- Carries the exhaust fan and mains inlet at the back of a bench instrument, and is its earthing point.
- Datum: outer face y 0, top of the chassis deck z 0, fan centre x 0 (mm); y points out.
- Fan: 92 mm square, 95 g, on the inside, centre z 53, holes 82.5 square for 5 mm screws from outside, hub 35. Fingers must not reach it.
- Inlet: body 53 x 27 through the panel at x 138, z 27; M3 screws 32 to either side. The user pushes the plug in by hand.
- M4 earth stud at x 78, z 30, pressed in.
- Deck has M4 threads at x −54, 70 and 178, y −12.
- Room: x −64 to 189, up to z 108.
- Quantity: 1,000 a year.

An earthed panel has to be metal, and one folded sheet gives both the upright and its foot. I use 2 mm aluminium, laser cut and bent once with an inside radius of 2 mm. The upright is 246 x 102 mm, and the 20 mm foot takes three M4 screws.

The laser cuts the fan's grille straight into the panel, so no separate guard is needed. Its slots are 4.4 mm high at 6.4 mm pitch, which leaves 2 mm webs and stops a finger. Four rows leave out the middle, where the hub would block the air anyway, and the outer slots stop short of the fan's screws. The inlet's cut-out is 54 x 28 mm, half a millimetre clear on each side. The stud's hole is drilled to size after cutting.

The part in FreeCAD (millimetres):

```python
"""Rear panel."""

import FreeCAD as App
import Part
from FreeCAD import Vector
from math import sqrt

DOWN = Vector(0, 0, -1)
FRONT = Vector(0, -1, 0)
CLEAR = {3: 3.4, 4: 4.5}
fan_x = 40
fan_z = 119
fan_pitch = 82.5
inlet_x = 178
inlet_z = 93
deck_z = 66
panel_t = 2


def span(middle, size):
    return middle - size / 2, middle + size / 2


def folded(x, depth, height, t, r):
    """Sheet of thickness t with a bend of inside radius r."""
    def point(y, z):
        return Vector(x[0], y, z)

    c = r + t  # the bend's axis is at y = -c, z = c
    outer_mid = point(-c + c / sqrt(2), c - c / sqrt(2))
    inner_mid = point(-c + r / sqrt(2), c - r / sqrt(2))
    profile = Part.Wire([
        Part.LineSegment(point(-depth, 0), point(-c, 0)).toShape(),
        Part.Arc(point(-c, 0), outer_mid, point(0, c)).toShape(),
        Part.LineSegment(point(0, c), point(0, height)).toShape(),
        Part.LineSegment(point(0, height), point(-t, height)).toShape(),
        Part.LineSegment(point(-t, height), point(-t, c)).toShape(),
        Part.Arc(point(-t, c), inner_mid, point(-c, t)).toShape(),
        Part.LineSegment(point(-c, t), point(-depth, t)).toShape(),
        Part.LineSegment(point(-depth, t), point(-depth, 0)).toShape(),
    ])
    return Part.Face(profile).extrude(Vector(x[1] - x[0], 0, 0))


def slot(x, z, length, width):
    """A slot through the panel, centred on x and z."""
    r = width / 2
    x0, x1 = span(x, length - width)
    profile = Part.Wire([
        Part.LineSegment(Vector(x0, 0, z - r), Vector(x1, 0, z - r)).toShape(),
        Part.Arc(Vector(x1, 0, z - r), Vector(x1 + r, 0, z), Vector(x1, 0, z + r)).toShape(),
        Part.LineSegment(Vector(x1, 0, z + r), Vector(x0, 0, z + r)).toShape(),
        Part.Arc(Vector(x0, 0, z + r), Vector(x0 - r, 0, z), Vector(x0, 0, z - r)).toShape(),
    ])
    return Part.Face(profile).extrude(FRONT * panel_t)


def holes(points, way, d, depth):
    return [Part.makeCylinder(d / 2, depth, Vector(*p), way) for p in points]


panel_feet = [(x, -12, panel_t) for x in (-54, 70, 178)]
grille_screws = [(x, 0, z) for x in span(0, fan_pitch) for z in span(fan_z - deck_z, fan_pitch)]
inlet_screws = [(inlet_x - fan_x + x, 0, inlet_z - deck_z) for x in (-32, 32)]
earth_stud = (78, 0, 30)
drilled = True

grille = []
for row in range(-6, 7):
    for side in (1, -1):  # slots shorten round the fan's hub and screws
        inner = (12.5, 22.3) if -2 < row <= 2 else (1.2, 22.3)
        outer = None if row == -6 else (24.7, 34.5) if row in (-5, 6) else (24.7, 45.8)
        for ends in filter(None, (inner, outer)):
            grille.append(slot(side * sum(ends) / 2, fan_z - deck_z + 6.4 * row - 1, ends[1] - ends[0], 4.4))

part = folded((-60, 186), 20, 102, panel_t, panel_t)
inlet_corner = Vector(inlet_x - fan_x - 54 / 2, -panel_t, inlet_z - deck_z - 28 / 2)
cuts = grille + [Part.makeBox(54, panel_t, 28, inlet_corner)]
cuts += holes(grille_screws, FRONT, 5.2, panel_t)
cuts += holes(inlet_screws, FRONT, 3.6, panel_t)
cuts += holes(panel_feet, DOWN, CLEAR[4], panel_t)
if drilled:
    cuts += holes([earth_stud], FRONT, 4, panel_t)

result = part.cut(cuts)
Part.show(result)
```
